A robot vacuum's roller, 41 mm in diameter, must stay in its deck yet come out for cleaning without tools. Measure from the roller's middle and up from the floor. The axis is at 19.5 mm, and the 26 mm end caps finish at ±73.3 mm. The deck's flat underside is at 8 mm and runs to ±78 mm lengthwise.

Four deck ribs, 10 mm wide at −40 and +64 mm, face the roller 26.9 mm from its axis and end at 18 mm. Beside each, the underside has a slot 8.6 mm long and 2.5 mm wide. At −78 to −76 mm a fork about 10 mm wide, open downward, holds the roller's bush, whose underside is at 13.5 mm and must not drop.

A rubber squeegee with a foot of 149 × 6 mm hangs below, 19 to 25 mm behind the axis and no higher than 5.4 mm. Grit and hair everywhere; 100,000 yearly.

Everything here is reached from below, so the guard is a flat ABS frame that snaps up into the deck. It is 2.6 mm thick, which fills the space between the deck and the squeegee's foot.

Its window is 149 × 36 mm. The roller's bristles clear the edges by 1 mm where they pass the frame's top. The end caps keep 1.2 mm at each end. The rear bar is 8.8 mm wide and carries the squeegee.

Four hooks, 1.3 mm thick, reach over the deck's ribs. They bend about 0.65 mm over 10.6 mm, a strain of 1.5 × 1.3 × 0.65/10.6² = 1.1 %, which ABS takes repeatedly. Their barbs let go at 45°, so a firm pull frees the frame.

A tab at one end rises to 13.4 mm and closes the fork 0.1 mm under the bush. The barbs stand outside the frame's outline, so the mould needs no slides.

The part in FreeCAD (millimetres):

```python
"""Brush guard, as it sits in the robot: the roller's middle is at x = -15, its axis at y = 0, and the floor at z = 0; +y is to the rear."""

import math
import FreeCAD as App
import Part
from FreeCAD import Vector

DRAFT, SHUT_OFF = 0.6, 3.5  # the second where the mould's halves shut on each other
ROLLER_Z = 19.5
TROUGH_X = (-91, 61)
DECK_FOOT_Z = 8
DRIVE_X = 63
GUARD_Z, GUARD_WINDOW_X, GUARD_HOOKS, GUARD_HOOK_Y, GUARD_CATCH_Z = 5.4, (-89.5, 59.5), (-55, 49), 26.8, 18


def plate(x0, x1, y, start, end, r):
    """An upright block from -y to y, with its upright edges rounded."""
    box = Part.makeBox(x1 - x0, 2 * y, end - start, Vector(x0, -y, start))
    return box.makeFillet(r, [e for e in box.Edges if abs(e.Length - (end - start)) < 1e-6])


def pad(x0, x1, y, start, end, taper=DRAFT):
    """A block from -y to y that rises from start to end, narrowing by the draft."""
    d = (end - start) * math.tan(math.radians(taper))
    # a wedge narrows along y, so it is stood up
    wedge = Part.makeWedge(x0, start, -y, -y + d, x0 + d, x1, end, y, y - d, x1 - d)
    return wedge.rotated(Vector(0, 0, 0), Vector(1, 0, 0), 90)


def snap_hook(edge, way, root, catch, x0, x1, thick=1.3):
    """A hook from x0 to x1 that goes in at 20 degrees and lets go at 45."""
    section = ((thick, root), (0, root), (-0.11, catch - 0.05), (-0.75, catch + 0.6), (0.1, catch + 3), (thick - 0.4, catch + 3))
    points = [Vector(x0, way * (edge - back), z) for back, z in section]
    return Part.Face(Part.makePolygon(points + points[:1])).extrude(Vector(x1 - x0, 0, 0))


top, (x0, x1), y = DECK_FOOT_Z, TROUGH_X, GUARD_HOOK_Y
part = plate(x0 - 2, DRIVE_X - 0.2, y, GUARD_Z, top, 2)
part = part.cut(plate(*GUARD_WINDOW_X, 18, GUARD_Z, top, 2))
pieces = [pad(x0 - 1.9, x0 - 0.2, 4.6, top - 1, ROLLER_Z - 6.1)]  # it keeps the bush in its fork
for way in (-1, 1):
    hook = snap_hook(y, way, top, GUARD_CATCH_Z, x0, x1)
    for x in GUARD_HOOKS:
        pieces.append(hook.common(pad(x - 4.2, x + 4.2, 40, top - 1, 25, SHUT_OFF)))

result = part.multiFuse(pieces).removeSplitter()
Part.show(result)
```
